- This toothed pulley turns the ball screw nut of a robot's lift axis.
- Datum: the nut's lower end face, on its axis; sizes run downward.
- Nut: Ø43.5 outside, six M5 threads 8 deep on a 31 mm circle in that face. The Ø20 shaft slides through.
- Belt: round-tooth HTD, 5 mm pitch, 9 mm wide, centred 7.5 mm below the datum. The pulley needs 33 teeth. The motor's pulley has flanges that guide the belt.
- Another turning pulley begins 13.75 mm below the datum.
- Above the datum, a fixed Ø56.6 bore surrounds the nut.
- Torque 2.7 N m peak, belt pull 101 N, up to 3,700 rpm. Low inertia is wanted.
- Indoors, lightly greased surroundings.
- Make 1,000 a year.

Only 13.75 mm of height is free, so the screws have to disappear inside the pulley. I turn it from 6061 bar, light for quick starts, and mill the grooves along their contour.

33 teeth at 5 mm pitch give Ø51.4 over the tips. The toothed face is 10.5 mm wide for the 9 mm belt and ends 12.75 mm below the nut, 1 mm clear of the next pulley. It has no flanges, as the motor's pulley guides the belt.

A well of Ø40.6 from below leaves a 6 mm web, and the M5 heads sit wholly inside it. M5 x 12 screws then reach 6 mm into the nut. Between well and groove floor 3.2 mm of rim remains. A thin lip, 1.5 mm high, fits over the nut's Ø43.5 and centres the pulley, so the screws only clamp. The shaft has a Ø21 hole.

The model, in build123d:

```python
"""Lift nut pulley, drawn upside down: z = 0 is the nut's lower end face, and +z points down in the robot."""

import math
from build123d import *

CLEAR = {3: 3.4, 4: 4.5, 5: 5.5, 6: 6.6}
LEAD_IN = 0.5
NUT_D = 43.5
SCREW_PCD = 31
SCREW_Z = 311
HTD_5M = dict(pitch=5, back=1.17, land=0.57, tooth=(2.06, 1.49, 0.43), groove=(2.16, 1.6, 0.48), flange=1.5)
GROOVE_FLANK = 7  # degrees a side
LIFT_BELT = dict(HTD_5M, width=9, teeth=77, small=22, large=33, z=303.5)
BELT_PLAY = 1.5
NUT_PULLEY_BORE = 21
NUT_PULLEY_WEB = 6


def polar(radius, degrees, x=0):
    return x + radius * math.cos(math.radians(degrees)), radius * math.sin(math.radians(degrees))


def circle_of(diameter, count, start=0, x=0):
    return [polar(diameter / 2, start + k * 360 / count, x) for k in range(count)]


def pitch_radius(belt, wheel):
    return belt[wheel] * belt["pitch"] / (2 * math.pi)


def pulley_face(belt):
    return belt["width"] + BELT_PLAY


def level(z):
    return Plane.XY.offset(z)


def under(z):
    """A face at height z that looks down; x and y of its holes stay the piece's own."""
    return Plane((0, 0, z), (1, 0, 0), (0, 0, -1))


def spots(face, points):
    flip = -1 if face.z_dir.Z < -0.5 else 1
    return [face.location * Pos(u, flip * v) for u, v in points]


def turned(profile, x=0, mode=Mode.ADD):
    """Revolves (radius, z) points about an upright axis at x."""
    revolve(Face(Wire.make_polygon([(x + r, 0, z) for r, z in profile])), Axis((x, 0, 0), (0, 0, 1)), mode=mode)


def sink(face, points, profile):
    """Cuts a hole of (radius, depth) steps into the face at each point."""
    tool = Solid.revolve(Face(Wire.make_polygon([(0, 0, -profile[0][1]), *((r, 0, -d) for r, d in profile),
                                                 *([(0, 0, -profile[-1][1])] if profile[-1][0] else [])])), 360, Axis.Z)
    add([place * tool for place in spots(face, points)], mode=Mode.SUBTRACT)


def drilled(face, points, d, depth):
    sink(face, points, [(d / 2, -0.5), (d / 2, depth)])


def seat(face, point, d, depth, above=0.5):
    """A bore with a flat floor and a lead-in."""
    sink(face, [point], [(d / 2 + LEAD_IN, -above), (d / 2 + LEAD_IN, 0), (d / 2, LEAD_IN), (d / 2, depth)])


def tip_radius(belt, wheel):
    return pitch_radius(belt, wheel) - belt["land"]


def groove_side(belt, wheel, cutter=0):
    """One side of the groove on the x axis, or the path of a cutter of that radius along it: floor, foot of the flank, and start, middle and end of the tip's radius."""
    (depth, root, nose), tip = belt["groove"], tip_radius(belt, wheel)
    centre, along, across = Vector(tip - depth + root, 0), Vector(polar(1, GROOVE_FLANK)), Vector(polar(1, GROOVE_FLANK + 90))
    start = centre + across * (root + nose)
    corner = start + along * (math.sqrt((tip - nose) ** 2 - start.dot(across) ** 2) - start.dot(along))
    ways = (-across, corner.normalized() - across, corner)
    return [centre - Vector(root - cutter, 0), centre + across * (root - cutter), *(corner + way.normalized() * (nose + cutter) for way in ways)]


def toothed_rim(belt, wheel, z):
    """The outline of a pulley: round grooves, leaning flanks and rounded tips."""
    (floor, foot, *tip), step = groove_side(belt, wheel), 360 / belt[wheel]
    across = lambda p: Vector(p.X, -p.Y)
    side = [Edge.make_line(foot, tip[0]), Edge.make_three_point_arc(*tip)]
    land = Edge.make_three_point_arc(tip[-1], polar(tip_radius(belt, wheel), step / 2), across(tip[-1]).rotate(Axis.Z, step))
    tooth = [*(edge.mirror(Plane.XZ) for edge in side), Edge.make_three_point_arc(across(foot), floor, foot), *side, land]
    return Face(Wire([Location((0, 0, z), (0, 0, k * step)) * edge for k in range(belt[wheel]) for edge in tooth]))


LIFT_PULLEY = (LIFT_BELT, SCREW_PCD, 46.4, SCREW_Z - LIFT_BELT["z"])
PULLEY_SPIGOT, HEAD_WELL = 1.5, 4.8


def nut_pulley(belt, circle, hub, rise):
    z0, z1 = rise - pulley_face(belt) / 2, rise + pulley_face(belt) / 2
    with BuildPart() as pulley:
        extrude(toothed_rim(belt, "large", z0), pulley_face(belt), dir=(0, 0, 1))
        turned([(0, -PULLEY_SPIGOT), (hub / 2, -PULLEY_SPIGOT), (hub / 2, z0), (0, z0)])
        seat(under(-PULLEY_SPIGOT), (0, 0), NUT_D, PULLEY_SPIGOT)
        drilled(level(z1), [(0, 0)], circle + 2 * HEAD_WELL, z1 - NUT_PULLEY_WEB)
        drilled(level(NUT_PULLEY_WEB), [(0, 0)], NUT_PULLEY_BORE, NUT_PULLEY_WEB + 1)
        drilled(level(NUT_PULLEY_WEB), circle_of(circle, 6), CLEAR[5], NUT_PULLEY_WEB + 0.5)
    return pulley.part


result = nut_pulley(*LIFT_PULLEY)
```
